A delivery robot of 85 kg laden needs a floor for its base, 32 mm above the ground, that takes kicks at its edge; 600 a year. Measured from mid-axle (x sideways, y rearward), it meets pillars (M6) at (±87, ±176); suspension cheeks at x ±120.2 and ±169.8, y -120, each with a 5 mm dowel and M6 at ±11 in y; a battery cradle (M4) at (±91, ±95) and (±40, 146.5); a driver (M4, 70 x 138) about (0, 240); a circuit board (M3, 110 x 140) about (0, -228); and 10 mm sensor eyes at (±100, ±338) with M3 at x ±113. It clears castors sweeping 136 mm at (±145, ±240), 140 x 46 tyres at x ±215, whose axles reach in to x ±125.5 and come out sideways with their 72 mm brakes, and the 35 mm wide carriers that clamp these axles at x ±145; wheels, brakes and carriers dip 14 mm, into the plate's level. It stays inside a rounded skirt of 494 x 734, and bears 1 kN from bump stops at (±145, -150).

The edge takes kicks and every fixing is a hole in one plane, so this is a flat laser-cut plate of 4 mm mild steel, powder coated. The bump stop presses 19 mm ahead of the nearest cheek screws: less their two holes, 1,000 x 19 / ((62 - 2 x 6.6) x 4² / 6) = 146 MPa, 62% of yield.

The outline runs about 1 mm inside the skirt, so a shoe meets steel just behind the plastic. Castor openings are 146 mm across, 5 mm clear of the sweep all round. Closed circles would just break through the edge and leave thin slivers, so each opens outward through a 96 mm mouth, turned 17 degrees away from the wheel to keep metal between them.

The wheel notches are 140 mm wide for the tyre and 90 mm further in, and open to the side, so a motor slides straight out. M3 and M4 threads are tapped in the plate. Pillars and cheeks get 6.6 mm clearance holes, and the dowel holes are reamed.

The model, in build123d:

```python
"""Bottom plate. Its underside is z = 0 here, 32 above the ground in the robot; x and y run from mid-axle."""

import math
from build123d import *

FLAT = 52  # half width of the straight part of nose and tail
BASE_HALF, BASE_REACH, BASE_FULL = 256, 376, (0.76, 0.73)
CREASE_Z = 256
BASE_ROW = (CREASE_Z, 0, BASE_HALF, 0, BASE_REACH, BASE_REACH, *BASE_FULL, BASE_FULL[1], 0, 0)
BOTTOM_INSET, BOTTOM_Z, BOTTOM_T = 10, 32, 4  # its edge lies 1 behind the skirt's, and takes the kicks
BOTTOM_TOP = BOTTOM_Z + BOTTOM_T
PILLAR_AT = (87, 176)
CLEAR = {3: 3.4, 4: 4.5, 5: 5.5, 6: 6.6, 8: 9}  # clearance holes by screw size
WHEEL_NOTCHES = {187: 140, 124: 90}  # from x outward: width, for tyre and carrier; open to the side, so that a motor slides out of its clamp
CASTOR_AT, CASTOR_OPENING, CASTOR_MOUTH, CASTOR_MOUTH_ANGLE = (145, 240), 146, 96, 17  # a castor sweeps 136
CARRIER_X = 145
PIVOT_Y = -120
CARRIER = (35, 40)
BUSH_FLANGE = (20, 1)
END_PLAY = 0.3
CHEEK = (12, 35)
CHEEK_SCREW_Y = 11
DOWEL = (5, 12)
CHEEK_X = CARRIER[0] / 2 + BUSH_FLANGE[1] + END_PLAY + CHEEK[0] / 2
BATTERY = (150, 260, 105)
STRAP_Y = 95
STRAP_HOLE_X = 91
BATTERY_PLAY = 0.5
CRADLE_END_HOLES = (40, 16)
CRADLE_END_Y = BATTERY[1] / 2 + BATTERY_PLAY
CLIFF_AT = (100, 338)
CLIFF_HOLE = 10.4
CLIFF_EAR = (13, 3)
DRIVER_Y = 240
DRIVER_HOLES = (70, 138)
POWER_BOARD_AT = (0, -228)
POWER_BOARD_HOLES = (110, 140)
CORNER_POINTS = 11


def corner(row, side, t):
    """A point of a section's left front (side -1) or rear (1) corner, from its widest line (t = 0) to its straight part (1);
    below 0 it runs straight on."""
    z, tilt, half, mid, front, rear, across, full_front, full_rear, lean_front, lean_rear = row
    reach, full, lean = (front, full_front, lean_front) if side < 0 else (rear, full_rear, lean_rear)
    poles = [(half, 0), (half - math.tan(math.radians(lean)) * full * reach, full * reach), (FLAT + across * (half - FLAT), reach), (FLAT, reach)]
    shares = [(1 - t) ** 3, 3 * t * (1 - t) ** 2, 3 * t * t * (1 - t), t ** 3] if t > -0.001 else [1 - 3 * t, 3 * t, 0, 0]
    x, v = (sum(w * p[i] for w, p in zip(shares, poles)) for i in (0, 1))
    return Vector(x, mid + side * v * math.cos(math.radians(tilt)), z + side * v * math.sin(math.radians(tilt)))


def loop(*corners):
    """A closed symmetric outline from the points of one corner (shut by a line) or of a front and a rear one."""
    across = lambda p: Vector(-p.X, p.Y, p.Z)
    spline = lambda points: Edge.make_spline(points, parameters=list(range(len(points))))
    edges = []
    for points in corners:
        points = [corners[0][0], *points[1:]]
        edges += [spline(points), Edge.make_line(points[-1], across(points[-1])), spline([across(p) for p in points[::-1]])]
    if len(corners) == 1:
        edges.append(Edge.make_line(across(corners[0][0]), corners[0][0]))
    return Wire(edges)


def outline(row, inset, z, sides=(-1, 1), flare=0):
    """A section laid flat at height z and drawn in by inset all round; flare widens it at its widest line."""
    row, corners = (z, 0, row[2], 0, *row[4:]), []
    for side in sides:
        turns = [i / (CORNER_POINTS - 1) for i in range(CORNER_POINTS)]
        ways = [(corner(row, side, t + 1e-4) - corner(row, side, t - 1e-4)).normalized() for t in turns]
        corners.append([corner(row, side, t) - Vector(w.Y, -w.X, 0) * side * (inset if t else inset - flare) for t, w in zip(turns, ways)])
    return loop(*corners)


def base_outline(inset, z, **more):
    return outline(BASE_ROW, inset, z, **more)


def four(x, y):
    """Left front, left rear, right front, right rear."""
    return [(x, -y), (x, y), (-x, -y), (-x, y)]


def grid(size, at=(0, 0)):
    return [(at[0] + x, at[1] + y) for x, y in four(size[0] / 2, size[1] / 2)]


HALF_TURN = Rot(0, 0, 180)
CHEEKS = [Pos(side * CARRIER_X + x, PIVOT_Y, BOTTOM_TOP) * HALF_TURN for side in (1, -1) for x in (CHEEK_X, -CHEEK_X)]
CLIFFS = [Pos(x, y, BOTTOM_TOP) * Rot(0, 0, 0 if x > 0 else 180) for x, y in four(*CLIFF_AT)]


def spots(places, points):
    """Where points (x, y) of several placed pieces lie in plan."""
    return [tuple((place * Pos(*point)).position)[:2] for place in places for point in points]


DOWELS = spots(CHEEKS, [(0, 0)])
ROD_FEET = four(*PILLAR_AT) + spots(CHEEKS, [(0, CHEEK_SCREW_Y), (0, -CHEEK_SCREW_Y)])
CLIFF_SCREWS = spots(CLIFFS, [(CLIFF_EAR[0], 0)])
CRADLE_SCREWS = [(side * CRADLE_END_HOLES[0], CRADLE_END_Y + CRADLE_END_HOLES[1]) for side in (1, -1)]


def plate(size, y, thickness, holes, openings=()):
    """A laser-cut plate of a size or a sketch. holes: (diameter, places), tapped where the diameter is a screw's; openings: (size, places)."""
    with BuildPart() as part:
        with BuildSketch():
            with Locations((0, y)):
                add(size) if isinstance(size, Sketch) else RectangleRounded(*size)
            for diameter, places in holes:
                with Locations(*places):
                    Circle(diameter / 2, mode=Mode.SUBTRACT)
            for opening, places in openings:
                with Locations(*places):
                    RectangleRounded(*opening, mode=Mode.SUBTRACT)
        extrude(amount=thickness)
    return part.part


with BuildSketch() as blank:
    add(Face(base_outline(BOTTOM_INSET, 0)))
    for x, y in four(*CASTOR_AT):
        outward = math.degrees(math.atan2(math.copysign(math.tan(math.radians(CASTOR_MOUTH_ANGLE)), y), math.copysign(1, x)))
        with Locations(Pos(x, y) * Rot(0, 0, outward)):
            Circle(CASTOR_OPENING / 2, mode=Mode.SUBTRACT)
            Rectangle(CASTOR_OPENING, CASTOR_MOUTH, align=(Align.MIN, Align.CENTER), mode=Mode.SUBTRACT)
    for x, width in WHEEL_NOTCHES.items():
        with Locations(Pos(x, 0), HALF_TURN * Pos(x, 0)):
            RectangleRounded(BASE_HALF, width, 6, align=(Align.MIN, Align.CENTER), mode=Mode.SUBTRACT)

result = plate(blank.sketch, 0, BOTTOM_T, [
    (CLIFF_HOLE, four(*CLIFF_AT)),
    (CLEAR[6], ROD_FEET),
    (DOWEL[0], DOWELS),  # reamed
    (4, four(STRAP_HOLE_X, STRAP_Y) + CRADLE_SCREWS + grid(DRIVER_HOLES, (0, DRIVER_Y))),
    (3, grid(POWER_BOARD_HOLES, POWER_BOARD_AT) + CLIFF_SCREWS),
])
```
